Two of these parts close round the battery of a robotic mower and protect ten lithium-ion cells of 45 g each. Measured from the middle of the pack, the contents fill 47.9 x 102.9 mm in plan and 32.7 mm of height on each side. A socket 11 mm wide and 10 mm high looks out through the middle of one long wall, half of it in each part. The closed pack slides into a bay of 54.8 x 109.8 mm at its mouth, whose sides draw in by 0.6 degrees. It must not feed a fire, must stand the shaking of a machine on rough lawn, and is never opened again. The yearly need is 40,000.

A pack that stays shut and holds lithium cells calls for a flame-retardant plastic that welds well: PC-ABS of class V0. The case is split at mid-height, so each half is a plain tray, 53 x 108 mm outside and 34.7 mm deep, with 2 mm walls and 0.6 degrees of draft.

Both halves come from one mould. Along one half of the rim stands a lip 1.4 mm high; along the other half runs a rebate 1.5 mm deep. Turned over, the second half offers its rebate to the first one's lip, so the two locate each other before they are welded.

Each half has a notch about 11.5 mm wide and 5.2 mm deep in one long wall. Together they make the socket's window, with about 0.2 mm of play at each side. In the bay the case has at least 0.5 mm all round, enough to slide in without rattling far.

CAD program (FreeCAD, mm):

```python
"""Battery case. One of two like halves, z = 0 at the seam: a lip on one side of the rim enters the rebate on the other. It is drawn as welded, without its energy director."""

import math
import FreeCAD as App
import Part
from FreeCAD import Vector

CELL_L = 65
STRIP_T = 0.2
PACK_SIZE = (53, 108)
PACK_WALL = 2
PACK_SOCKET = (11, 10, 9)
PACK_H = CELL_L + 2 * (STRIP_T + PACK_WALL)


def lean(height, draft):
    return abs(height) * math.tan(math.radians(draft))


def outline(size, z, inset=0):
    """A rectangular wire of size (length, width, corner radius), set in by inset."""
    length, width, r = size
    x, y = length / 2 - inset, width / 2 - inset
    corners = [(-1, -1), (1, -1), (1, 1), (-1, 1)]
    if not r:
        points = [Vector(i * x, j * y, z) for i, j in corners]
        return Part.makePolygon(points + points[:1])
    r -= inset
    runs, edges = [], []
    for (i, j), start in zip(corners, (180, 270, 0, 90)):
        centre = Vector(i * (x - r), j * (y - r), z)
        angles = [math.radians(start + turn) for turn in (0, 45, 90)]
        runs.append([centre + Vector(r * math.cos(a), r * math.sin(a), 0) for a in angles])
    for run, ahead in zip(runs, runs[1:] + runs[:1]):
        edges.append(Part.Arc(*run).toShape())
        edges.append(Part.makeLine(run[-1], ahead[0]))
    return Part.Wire(edges)


def stack(size, levels):
    """One outline at levels (z, inset), joined by ruled faces."""
    return Part.makeLoft([outline(size, z, inset) for z, inset in levels], True, True)


def prism(size, z0, z1, draft=1, inset=0):
    """The outline at z0, narrowing toward z1 by the draft."""
    return stack(size, [(z0, inset), (z1, inset + lean(z1 - z0, draft))])


def socket_notch():
    """Half of the window for the pack's socket."""
    width, height, _ = PACK_SOCKET
    notch = prism((6, width + 0.6, 0), 3, -height / 2 - 0.2, 1)
    return notch.translated(Vector(1 - PACK_SIZE[0] / 2, 0, 0))


def half(side, gap):
    return Part.makeBox(80, 80, 6, Vector(-40, side * (40 + gap) - 40, -3))


plan, low, lip = (*PACK_SIZE, 6), -PACK_H / 2, PACK_WALL / 2
case = prism(plan, 0, low, 0.6)
case = case.fuse(prism(plan, 0, 1.4, 1, lip + 0.05).common(half(1, 0.2)))
case = case.cut(stack(plan, [(2, PACK_WALL - 0.03), (0, PACK_WALL), (low + PACK_WALL, PACK_WALL + lean(low + PACK_WALL, 0.6))]))
case = case.cut(prism(plan, 0, -1.5, 1, lip - 0.05).common(half(-1, 0)))
case = case.cut(socket_notch())

result = case.removeSplitter()
Part.show(result)
```
